- A friction disc in the overload clutch of a robot's elbow. The clutch lets a worm wheel slip on its shaft at 230 N m. It has six equal friction faces; this disc provides two of them.
- It turns with the wheel, between two hardened and ground steel plates, 62 mm across, that turn with the shaft.
- Wheel: a recess 63.5 mm across, with eight round notches 4 mm in diameter, centred on the recess's edge every 45°.
- Shaft: 30 mm.
- Depth left for the disc in the recess: 3 mm.
- Clamping force: 16 kN. Friction should be near 0.1, in grease, and stay steady after months at rest.
- -20 to 45 °C. Two in each robot, 80 a year.

Steel on steel could seize under this load, so the disc is phosphor bronze, cut by laser from hard-rolled sheet and tumbled to take off the burr.

It is 62 mm across with a 30.5 mm hole, which clears the shaft. That gives 2,290 mm² of face: 16 kN makes 7 MPa, modest for greased bronze. The mean friction radius is 24 mm, so six faces give 6 × 0.1 × 16,000 × 0.024 = 230 N m.

Two faces carry a third of the torque, 77 N m. Eight round lugs take it into the wheel's notches, with about 300 N each. They are 3.7 mm across, for 0.3 mm of play in the notches, so that the disc can settle flat. At 1.5 mm thick each lug bears with some 110 MPa, which hard-rolled bronze stands. The disc fills half the depth there is.

CAD program (CadQuery, mm):

```python
"""Elbow lining."""

import cadquery as cq

CUT_PLAY = 0.3

module = 2  # of the worm
lining = 1.5
clutch_d = 62
main_bore = 30
recess_d = clutch_d + 1.5
LUGS = 8


def lining_lugs(play=0):
    """They run in notches of the wheel's rim."""
    return (
        cq.Workplane("XY")
        .polarArray(recess_d / 2, 0, 360, LUGS)
        .circle((2 * module - play) / 2)
        .extrude(lining)
    )


def make_elbow_lining():
    return (
        cq.Workplane("XY")
        .circle(clutch_d / 2)
        .circle((main_bore + 0.5) / 2)
        .extrude(lining)
        .union(lining_lugs(CUT_PLAY))
    )


result = make_elbow_lining()
```
